This part joins a drone's landing gear to the underside of a side arm.
- Datum: a point on the arm's axis; x outward along the arm, z up. The arm is a 40 mm carbon tube that must not be drilled here.
- Two straps pass over the tube. Their M3 screws come down at x ±8, y ±25.5.
- Two 20 mm square rails arrive from the body's side, one to the left and one to the right, each at 60° to the arm. Their axes are at z −11.5. Each has a horizontal 4.5 mm cross hole at x −10.3, y ±40.8, for an M4 × 30 screw, and ends 7 mm past it.
- If one skid lands first, each rail pushes up with about 80 N and tries to twist. In flight each pulls down with up to 30 N.
- Hosed down daily, with fertiliser about.
- 600 a year.

The tube may not be drilled, so the part is a block with a half-round seat, held up by the straps. The block is 34 mm long and 58 mm wide. It is 24 mm deep, which leaves 4 mm under the tube and covers the rails' full height.

Each rail lies in a fork that grows out of the block at 60°. The slot is 20.2 mm wide between cheeks of 4.9 mm, so the cheeks and not the screw alone resist the rail's twist. The outer cheek has a clearance hole and the inner one an M4 thread, and no loose nut is needed. The slot runs 3 mm past the rail's end, as far as its 3 mm corner radii, so a square-cut rail goes in without filing.

The M3 threads are 9 mm deep in 11 mm holes. All outlines are upright walls, which suits milling from 6061-T6 plate; anodising protects it.

The model, in CadQuery:

```python
"""Side saddle."""

import math
import cadquery as cq

TUBE_D = 40
M3 = 3
M4 = 4
M4_FREE = 4.5
M3_CORE = 2.5
SADDLE_R, SADDLE_L, SADDLE_W, SADDLE_H = 235, 34, 58, 24
STRAP_X = 8
STRAP_SCREW_Y = 25.5
STRAP_TAP, STRAP_DRILL = 9, 11
RAIL = 20
RAIL_OUT = 215
RAIL_Z = -11.5
RAIL_ANGLE = 30
RAIL_SCREW, FORK_TIP, FORK_END, FORK_CORNER = 77, 69, 87, 3  # along the rail from the middle of its length; the last is a corner radius
FORK_W, FORK_OUT = RAIL + 0.2, 15  # between the cheeks, and from the rail's middle to their outsides


def sin(angle):
    return math.sin(math.radians(angle))


def cos(angle):
    return math.cos(math.radians(angle))


def rail_plane(side):
    """From a saddle: the middle of the rail on that side (1 anticlockwise), with z outward and x along the rail toward the saddle."""
    out = cq.Vector(cos(RAIL_ANGLE), side * sin(RAIL_ANGLE), 0)
    return cq.Plane(
        origin=out * RAIL_OUT + cq.Vector(-SADDLE_R, 0, RAIL_Z),
        xDir=cq.Vector(sin(RAIL_ANGLE), -side * cos(RAIL_ANGLE), 0),
        normal=out,
    )


def saddle_block(sides):
    """A block with a fork for each rail."""
    block = cq.Workplane("XY").rect(SADDLE_L, SADDLE_W).extrude(-SADDLE_H)
    for side in sides:
        plane = rail_plane(side)
        outer, inner = (plane.toWorldCoords((FORK_TIP, 0, out)) for out in (FORK_OUT, -FORK_OUT))
        way = plane.xDir
        root = outer + way * ((SADDLE_L / 2 - outer.x) / way.x)
        heel = inner + way * ((-SADDLE_L / 2 - inner.x) / way.x)
        spots = (inner, heel, cq.Vector(-SADDLE_L / 2, 0, 0), cq.Vector(SADDLE_L / 2, 0, 0), root, outer)
        arm = cq.Workplane("XY").polyline([(p.x, p.y) for p in spots]).close().extrude(-SADDLE_H)
        fork = (
            cq.Workplane(plane)
            .box(FORK_END, 4 * SADDLE_H, FORK_W, centered=(False, True, True))
            .edges("|Z")
            .fillet(FORK_CORNER)
        )
        armpit = outer + way * ((side * SADDLE_W / 2 - outer.y) / way.y)
        at_armpit, at_heel = (
            cq.selectors.NearestToPointSelector((p.x, p.y, -SADDLE_H / 2)) for p in (armpit, heel)
        )
        block = block.union(arm).cut(fork).edges(at_armpit + at_heel).fillet(FORK_CORNER)
    return block


STRAP_SCREWS = [(x, y) for x in (-STRAP_X, STRAP_X) for y in (-STRAP_SCREW_Y, STRAP_SCREW_Y)]
sides = (1, -1)

block = saddle_block(sides)
block = block.cut(cq.Workplane("YZ").circle(TUBE_D / 2).extrude(SADDLE_L, both=True))
for diameter, depth in ((M3, STRAP_TAP), (M3_CORE, STRAP_DRILL)):
    block = block.cut(cq.Workplane("XY").pushPoints(STRAP_SCREWS).circle(diameter / 2).extrude(-depth))
for side in sides:
    for diameter, length in ((M4_FREE, RAIL), (M4, -RAIL)):
        block = block.cut(
            cq.Workplane(rail_plane(side)).center(RAIL_SCREW, 0).circle(diameter / 2).extrude(length)
        )

result = block
```
